A robotic mower's lid ends short of the bumper. A fixed strip has to close the gap between them and match the lid's colour and slope.

Datum: the ground under the rear axle; x forward, y left, z up, in mm.

- Lid: front edge at x 396, 261 wide, top at about z 261 there. It turns about x 382, z 255.5, and its front edge dips as it opens.
- Bumper: its top starts at x 422, z 245 and falls 1 in 6 toward the front. It can move 8 back.
- Chassis supports: flat tops at x 407, y ±105, z 236, with 4.2 thread-forming screws from below.
- Rain and sun, no painting, and no screws visible from above.
- Volume: 20,000 a year.

Because the strip sits beside the lid in full sun and cannot be painted, it is moulded in coloured ASA with a 3 mm wall that continues the lid's slope.

Its rear edge is at x 398.3, which leaves 2.3 mm to the shut lid and about 1 mm when the lid's top corner swings past. The front edge is bowed, from x 422 at the ends to about 427 in the middle.

The bumper must slide underneath, so the strip cannot touch it. A thin lip hangs from the front edge down to z 248 and hides most of the gap. As the bumper slides back, the lip clears it by 3 mm or more.

Two 9 mm bosses reach down to the chassis supports at z 236 and take the screws from below in blind holes. All features lie along the mould's opening direction, so no slide is needed.

CAD program (CadQuery, mm):

```python
"""Front strip."""

import math
import cadquery as cq

COVER_WALL = 3.0
BOSS = 9.0
PILOT = 3.4
DRAFT = 0.6
SHUT_OFF = 3
STRIP_TOWERS = [(407, -105, 236), (407, 105, 236)]
LID_X = (102, 396)
LID_PIVOT = (382, 255.5)
STRIP_LIP = 248
SMOOTH = None
LID = dict(
    inward=-1, across=[0, 1.5, 4, SMOOTH], along=[0, 4, 4, 0],
    lines=[
        [(300, -130.5, 235), (300, -129, 280), (300, -108, 282), (300, -45, 283)],
        [(372, -130.5, 235), (372, -129, 266), (374, -108, 268), (377, -45, 268)],
        [(392, -130.5, 235), (392, -129, 262), (393, -108, 262), (396, -45, 262)],
        [(440, -130.5, 235), (440, -129, 253), (440, -108, 254), (440, -45, 255)]])

# the front edge is an arc about a vertical axis
FRONT_RADIUS = 2000
FRONT_AXIS = 431 - FRONT_RADIUS / math.cos(math.atan2(431 - 422, 135))
FRONT_X = FRONT_AXIS + FRONT_RADIUS


def blend(points, sizes):
    """Control points of the straights and parabolic blends along a polygon."""
    cuts = []
    for k in range(len(points) - 1):
        a, b = points[k], points[k + 1]
        p, q = (s if s is SMOOTH else min(s / (b - a).Length, 0.45) for s in (sizes[k], sizes[k + 1]))
        if p is SMOOTH or q is SMOOTH:
            cuts.append([a + (b - a) * (0.5 if p is q else 1 - q if p is SMOOTH else p)])
        else:
            cuts.append([a + (b - a) * f for f in (p, (p + 1 - q) / 2, 1 - q)])
    run = cuts[0]
    for k in range(1, len(cuts)):
        run = [*run, points[k], *cuts[k]]
    return run


def net(cage, depth=0.0):
    """Three lines across the front of a cage's surface, or of the surface that lies depth inside it:
    late in the last blend, at its end, and at the end of the straight after it."""
    rows = [[cq.Vector(*p) for p in line] for line in cage["lines"]]
    rows = [row + [cq.Vector(p.x, -p.y, p.z) for p in row[::-1]] for row in rows]
    across = cage["across"] + cage["across"][::-1]
    high, wide = len(rows), len(across)
    moved = []
    for i, row in enumerate(rows):
        moved.append([])
        for j, p in enumerate(row):
            ways = [(rows[i + s][j] - p) * s for s in (-1, 1) if 0 <= i + s < high]
            sides = [(row[j + s] - p) * s for s in (-1, 1) if 0 <= j + s < wide]
            normals = [(a.cross(b) * cage["inward"]).normalized() for a in ways for b in sides]
            mean = sum(normals, cq.Vector()).normalized()
            step = mean * (depth * len(normals) / sum(mean.dot(n) for n in normals))
            on_base, on_end = j in (0, wide - 1), i in (0, high - 1)
            moved[i].append(p + cq.Vector(step.x * (not on_end), step.y, step.z * (not on_base)))
    columns = [blend(column, cage["along"]) for column in zip(*(blend(row, across) for row in moved))]
    # the rear trim takes the blend up to here
    t = 0.75
    late = [c[-5] * (1 - t) ** 2 + c[-4] * (2 * t * (1 - t)) + c[-3] * t ** 2 for c in columns]
    return [late, [c[-3] for c in columns], [c[-1] for c in columns]]


def ruled(a, b):
    """The faces of straight lines between two lines of a net."""
    return [cq.Face.makeRuledSurface(cq.Edge.makeBezier(a[k:k + 3]), cq.Edge.makeBezier(b[k:k + 3]))
            for k in range(0, len(a) - 1, 2)]


def skin(cage, wall):
    """A wall under a cage's surface, open below."""
    outer, inner = net(cage), net(cage, wall)
    faces = ruled(outer[0], inner[0]) + ruled(outer[-1], inner[-1])
    for k in range(len(outer) - 1):
        faces += ruled(outer[k], outer[k + 1]) + ruled(inner[k], inner[k + 1])
        for side in (0, -1):
            faces.append(cq.Face.makeRuledSurface(
                cq.Edge.makeLine(outer[k][side], outer[k + 1][side]),
                cq.Edge.makeLine(inner[k][side], inner[k + 1][side])))
    return cq.Workplane(obj=cq.Solid.makeSolid(cq.Shell.makeShell(faces)))


def profile(points):
    """A side outline (x, z), extruded across."""
    return cq.Workplane("XZ").polyline(points).close().extrude(200, both=True)


def along_front(points):
    """A side outline (x, z), swept along the arc of the front edge."""
    return (
        cq.Workplane("XZ").polyline(points).close()
        .revolve(10, (FRONT_AXIS, 0, 0), (FRONT_AXIS, 1, 0))
        .rotate((FRONT_AXIS, 0, 0), (FRONT_AXIS, 0, 1), -5)
    )


def post(x, y, z0, z1, d, draft):
    """A round post or hole of diameter d at z0, running up to z1 and narrowing by draft."""
    lean = (z1 - z0) * math.tan(math.radians(draft))
    return cq.Workplane(obj=cq.Solid.makeCone(d / 2, d / 2 - lean, z1 - z0, cq.Vector(x, y, z0)))


def boss(x, y, tip, root, d=BOSS, hole=PILOT):
    """A screw boss, cored from its tip to its root."""
    return post(x, y, tip, root, d, -DRAFT).cut(post(x, y, tip, root, hole + 0.1, DRAFT))


def rear_trim():
    """The cut behind the strip; it leans, as the mould's halves shut on it."""
    lean = math.tan(math.radians(SHUT_OFF))
    x = LID_X[1] + 2.3
    return profile([(300, 250), (x + (250 - 261) * lean, 250), (x + (320 - 261) * lean, 320), (300, 320)])


def front_trim():
    """The cut ahead of the strip, which leans likewise."""
    lean = math.tan(math.radians(SHUT_OFF))
    return along_front([
        (FRONT_X - (245 - 255.5) * lean, 245), (500, 245),
        (500, 320), (FRONT_X - (320 - 255.5) * lean, 320)])


def lid_edge():
    """All below the side flanges of the strip."""
    x, z = LID_PIVOT
    return profile([(x - 10, 200), (x - 10, z), (x + 18, z), (x + 30, z - 3), (500, z - 3), (500, 200)])


def strip_lip():
    """The lip behind the front edge; its top ends within the wall."""
    top = 255.5
    lean = (top - STRIP_LIP) * math.tan(math.radians(DRAFT))
    lip = along_front([
        (FRONT_X - 1.8, STRIP_LIP), (FRONT_X - 0.5, STRIP_LIP),
        (FRONT_X - 0.5 + lean, top), (FRONT_X - 1.8 - lean, top)])
    # the ends of the lip
    span = (
        cq.Workplane("YZ").workplane(offset=400)
        .polyline([(-122, STRIP_LIP), (122, STRIP_LIP), (122 + 2 * lean, STRIP_LIP + 2 * (top - STRIP_LIP)),
                   (-122 - 2 * lean, STRIP_LIP + 2 * (top - STRIP_LIP))])
        .close().extrude(40)
    )
    return lip.intersect(span)


part = skin(LID, COVER_WALL).cut(rear_trim()).cut(front_trim()).cut(lid_edge())
part = part.union(strip_lip())
for x, y, z in STRIP_TOWERS:
    part = part.union(boss(x, y, z, 258.1))  # the root lies within the wall

result = part
```
